The front of an exchangeable tube block is held down on its shaken plate by two of these parts, while a latch behind pushes the block rearward; that push alone must draw the front tight, with nothing to set, and the user must be able to tilt the block 12° and lift it out. The plate's front edge is a round lip of 1.5 mm radius with its axis 1.5 mm below the plate's top, and the block's upright front face, 12.5 mm high, stands 0.8 mm ahead of the lip and has two M3 threads, 12 mm apart and 6.5 mm above the plate's top. A jacket leaves 4.9 mm ahead of that face, a rubber boot lies 6 mm below the plate's top, each part takes an estimated 60 N forward and 70 N downward from the lip, and 4,000 a year are needed for use with condensate and ethanol.

A sloping leg under the lip turns the rearward push into a downward pull, so I bend the hook from a strip of stainless 304, laser-cut, 22 mm wide and 1.5 mm thick.

The short leg is bent by 50° and has 2.5 mm of straight slope. The lip touches it 1 mm from the bend. Tolerances only move this point along the slope, so the block is always drawn tight. The leg ends 4.8 mm below the plate's top, more than 1 mm above the boot, and its open slope lets the tilted block slide out.

The upright leg lies flat on the block's face, with two 3.2 mm holes 12 mm apart. The lip's force acts 9.2 mm below these holes. Beside and between them 15.6 mm of the 22 mm width remains in all, so the stress is (60 × 9.2 + 70 × 2) / (15.6 × 1.5² / 6) = 118 MPa, against a yield of about 210 MPa. A 1 mm strip would reach some 265 MPa and bend open.

The inner bend radius equals the sheet's thickness, which 304 takes without cracking. The short leg reaches only 3.5 mm from the middle of the bend, so it would slip into a press brake's 8 mm V die. It needs a small press tool that clamps the upright leg and forms the short one over a 50° die.

The part in FreeCAD (millimetres):

```python
"""Hook. About the axis of its bend."""

import math
import FreeCAD as App
import Part
from FreeCAD import Vector

LIP_R = 1.5
HOOK_W = 22
HOOK_T = 1.5
HOOK_H = 12
HOOK_ANGLE = 50
HOOK_LEG = 2.5
HOOK_PITCH = 12
HOOK_UP = 6.5
HOOK_HOLE = 3.2
HOOK_TOUCH = 1
HOOK_Z = HOOK_TOUCH * math.cos(math.radians(HOOK_ANGLE)) - LIP_R


def bent(t, back, angle, leg):
    """Section of a strip that lies on the x axis and bends up at the origin, with an inner radius of t."""
    a = math.radians(angle)

    def on_arc(r, turn):
        return Vector(r * math.sin(turn), 2 * t - r * math.cos(turn), 0)

    outer = [on_arc(2 * t, turn) for turn in (0, a / 2, a)]
    inner = [on_arc(t, turn) for turn in (0, a / 2, a)]
    along = Vector(math.cos(a), math.sin(a), 0) * leg
    edges = [
        Part.LineSegment(outer[0], Vector(-back, 0, 0)).toShape(),
        Part.LineSegment(Vector(-back, 0, 0), Vector(-back, t, 0)).toShape(),
        Part.LineSegment(Vector(-back, t, 0), inner[0]).toShape(),
        Part.Arc(inner[0], inner[1], inner[2]).toShape(),
        Part.LineSegment(inner[2], inner[2] + along).toShape(),
        Part.LineSegment(inner[2] + along, outer[2] + along).toShape(),
        Part.LineSegment(outer[2] + along, outer[2]).toShape(),
        Part.Arc(outer[2], outer[1], outer[0]).toShape(),
    ]
    return Part.Face(Part.Wire(edges))


section = bent(HOOK_T, HOOK_H, HOOK_ANGLE, HOOK_LEG)
section.Placement = App.Placement(
    Vector(-HOOK_W / 2, -2 * HOOK_T, 0),
    App.Rotation(Vector(0, 0, -1), Vector(0, 1, 0), Vector(1, 0, 0)),
)
hook = section.extrude(Vector(HOOK_W, 0, 0))

holes = [
    Part.makeCylinder(HOOK_HOLE / 2, 3 * HOOK_T, Vector(x, -3 * HOOK_T, HOOK_UP - HOOK_Z), Vector(0, 1, 0))
    for x in (-HOOK_PITCH / 2, HOOK_PITCH / 2)
]

result = hook.cut(holes)
Part.show(result)
```
